The rear end of a size 23 stepper linear actuator needs a cap that holds the rear rotor bearing and lets a 9.53 mm screw travel out through it. Measured back from the stator's rear face (56.4 mm square, corners cut back to 19 mm from the centre lines, bore 38.16 mm), the 28 x 7 mm bearing ends at 9.8 mm, its 15 mm shaft at 10.1, the eight-sided winding head at 9.6 (from 20.3 mm off the axis out to 25.7 at its flats, 25.2 beyond 5 mm deep, and 26.8 at four diagonal terminals; a 0.25 mm insulating sheet lies between it and the cap's floor), and four M3 screws, 25 and 15.5 mm off the centre lines, at 9.7; the rotor starts 1.75 mm inside the bore with 0.08 mm of air round it. A grommet neck, 8.4 mm wide narrowing to 7.4 over 9.4 mm, slides in at mid-top from the stator side, the bearing's outer ring pushes rearward with up to 1,050 N, and 10,000 caps a year are needed.

The cap is a deep cup with a hub in it, and at 10,000 a year that is a die-casting in A380. All the turned faces lie on the open side, so one chucking cuts the stator seat, the spigot and the bearing seat true to each other, as the 0.08 mm gap demands. The spigot is 38.14 mm across and 1.3 high, which stops 0.45 short of the rotor.

The bearing stands on a 2.2 mm ledge. The 2 mm floor round the hub is weaker: up to 7 mm wide, it bends with 1,050/(2π × 19.9) × 3.5 × 6/2² = 44 MPa. A recess clears the turning inner ring and shaft end, and the screw leaves by a 16.5 mm hole.

The room for the winding is eight-sided, which leaves solid metal for the tie screws, with a round bay at each terminal. The M3 holes are plain for 4 mm and then threaded, so the screws hold on 5.7 mm. The grommet's notch opens toward the stator.

The part in build123d (millimetres):

```python
"""Rear cap."""

import math
from build123d import *

FRAME = 56.4  # NEMA 23 flange
CORNER_R = 3
FRONT_L = 11.2
REAR_L = 12
RELIEF = 19  # walls of the corner reliefs, from the centre lines
RELIEF_R = 5  # clears the head of an M5 cap screw
TIE_AT = (25, -15.5)  # repeats every 90 degrees
TIE_D = 3
TIE_CLEAR = 3.4
TIE_LEAD = 4  # plain part of the rear cap's holes
DRAFT_OUT, DRAFT_IN = 1, 3
STOCK = 0.4  # cast on the faces that are turned
EDGE_R = 0.5  # cast edges
ROOM_FLAT, ROOM_SLANT, ROOM_R, ROOM_FILLET = 26.4, 26.15, 2, 0.8  # eight-sided room for the winding heads
BAY_R, BAY_AT = 3.5, 24  # bays in the rear cap for the terminal pins
REAR_FLOOR = 2
SPIGOT_H = 1.3  # centres each cap on two whole sheets of the honed bore; its end is faced, 0.45 short of the rotor
SPIGOT_UNDERCUT = 0.25
REAR_HOLE_D = 16.5
REAR_LEDGE = 2.2  # wall behind the rear bearing
REAR_RECESS_D, REAR_RECESS = 23, 0.5  # clears the turning inner ring
LEAD_IN = 0.3
SHEET = 0.5
STATOR_SHEETS = 44
STACK = STATOR_SHEETS * SHEET  # +0.4 / -0.1, gauged under pressure; thin or thick strip takes a sheet more or less
ROTOR_D, AIR_GAP = 38, 0.08
BORE_D = ROTOR_D + 2 * AIR_GAP
SPIGOT_D = BORE_D - 0.02
PIN_ANGLES = {"black": 45, "red": 135, "yellow": 225, "orange": 315}  # behind the poles, clear of the winding needle
BEARING_D = 28
SEAT_D = BEARING_D + 0.01  # H7, the outer rings slide
NECK_W = 8.4
NECK_L = 9.4
STATOR_FRONT = -FRONT_L
STATOR_REAR = STATOR_FRONT - STACK
BODY_REAR = STATOR_REAR - REAR_L
REAR_BEARING_Z = BODY_REAR + REAR_LEDGE
TOP = (Align.CENTER, Align.CENTER, Align.MAX)


def tan(degrees):
    return math.tan(math.radians(degrees))


def turned(point, degrees):
    """A point of the plane, turned about the axis."""
    c, s = math.cos(math.radians(degrees)), math.sin(math.radians(degrees))
    return (point[0] * c - point[1] * s, point[0] * s + point[1] * c)


TIES = [turned(TIE_AT, 90 * k) for k in range(4)]


def section(*points):
    """A half section (radius, z) to revolve about the axis."""
    with BuildSketch(Plane.XZ) as half:
        with BuildLine():
            Polyline(*points, close=True)
        make_face()
    return half.sketch


def outline(points, z=0):
    """A polygon of (x, y) or (x, y, corner radius), at a height."""
    with BuildSketch(Plane.XY.offset(z)) as shape:
        with BuildLine():
            Polyline(*[p[:2] for p in points], close=True)
        make_face()
        for x, y, r in (p for p in points if len(p) == 3):
            fillet(shape.vertices().sort_by_distance((x, y, 0))[0], r)
    return shape.sketch


def body_corners():
    """The square with its four corner reliefs, shared by the stator and both caps."""
    quarter = [(FRAME / 2, RELIEF, CORNER_R), (RELIEF, RELIEF, RELIEF_R), (RELIEF, FRAME / 2, CORNER_R)]
    return [(*turned(p, 90 * k), p[2]) for k in range(4) for p in quarter]


def octagon(flat, slant, *radius):
    """Corners of an octagon, by the distances of its square and its slanting sides."""
    near = slant * math.sqrt(2) - flat
    return [(*turned(p, 90 * k), *radius) for k in range(4) for p in ((flat, near), (near, flat))]


def hub_casting(seat, way, floor):
    """The bearing hub with stock on its spigot, drafted from the spigot's end down to the room's floor."""
    top, r = seat + way * SPIGOT_H, BORE_D / 2 + 0.25
    return section((0, top), (r, top), (r + abs(top - floor) * tan(DRAFT_IN), floor), (0, floor))


def spigot_cut(seat, way):
    """What the lathe takes off for the seat on the stator and the spigot, whose root lies a little below the seat."""
    r, c, under = SPIGOT_D / 2, LEAD_IN, SPIGOT_UNDERCUT
    points = [(FRAME, 0), (r + 2, 0), (r + 2, -under), (r, -under), (r, SPIGOT_H - c), (r - 2 * c, SPIGOT_H + c), (FRAME, SPIGOT_H + c)]
    return section(*[(x, seat + way * z) for x, z in points])


def rear_cap_skin():
    """z = 0 is the face that seats on the stator."""
    with BuildPart() as skin:
        extrude(outline(body_corners(), STOCK), amount=REAR_L + STOCK, dir=(0, 0, -1), taper=DRAFT_OUT)
        fillet(skin.edges().group_by(Axis.Z)[0], EDGE_R)
    return skin.part


def grommet_notch():
    with BuildPart() as notch:
        with BuildSketch(Plane.XY.offset(-NECK_L)):
            with Locations((0, FRAME / 2 - 1)):
                Rectangle(NECK_W - 2 * NECK_L * tan(DRAFT_IN), 5)
        extrude(amount=NECK_L + 1, taper=-DRAFT_IN)
    return notch.part


def rear_cap_casting():
    floor, ledge = REAR_FLOOR - REAR_L, REAR_BEARING_Z - STATOR_REAR
    with BuildPart() as cap:
        add(rear_cap_skin())
        with BuildPart(mode=Mode.SUBTRACT) as room:
            extrude(outline(octagon(ROOM_FLAT, ROOM_SLANT, ROOM_R), STOCK), amount=STOCK - floor, dir=(0, 0, -1), taper=DRAFT_IN)
            with Locations([(*turned((BAY_AT, 0), a), STOCK) for a in PIN_ANGLES.values()]):
                Cone(BAY_R - (STOCK - floor) * tan(DRAFT_IN), BAY_R, STOCK - floor, align=TOP)
            revolve(hub_casting(0, 1, floor), Axis.Z, mode=Mode.SUBTRACT)
            fillet(room.edges().group_by(Axis.Z)[0], ROOM_FILLET)
        revolve(hub_casting(0, 1, floor), Axis.Z)
        # Cored bearing seat, recess and hole for the screw
        mouth = SEAT_D / 2 - 0.25
        revolve(section((0, SPIGOT_H), (mouth, SPIGOT_H), (mouth - (SPIGOT_H - ledge) * tan(DRAFT_IN), ledge + STOCK),
                        (REAR_RECESS_D / 2 + 0.1, ledge + STOCK), (REAR_RECESS_D / 2, ledge - REAR_RECESS),
                        (REAR_HOLE_D / 2 + 0.2, ledge - REAR_RECESS), (REAR_HOLE_D / 2, -REAR_L), (0, -REAR_L)), Axis.Z, mode=Mode.SUBTRACT)
        add(grommet_notch(), mode=Mode.SUBTRACT)
    return cap.part


c, ledge = LEAD_IN, REAR_BEARING_Z - STATOR_REAR
with BuildPart() as cap:
    add(rear_cap_casting())
    revolve(spigot_cut(0, 1), Axis.Z, mode=Mode.SUBTRACT)
    revolve(section((0, SPIGOT_H), (SEAT_D / 2 + c, SPIGOT_H), (SEAT_D / 2, SPIGOT_H - c), (SEAT_D / 2, ledge), (0, ledge)),
            Axis.Z, mode=Mode.SUBTRACT)
    with Locations(TIES):
        CounterBoreHole(TIE_D / 2, TIE_CLEAR / 2, TIE_LEAD)

result = cap.part
```
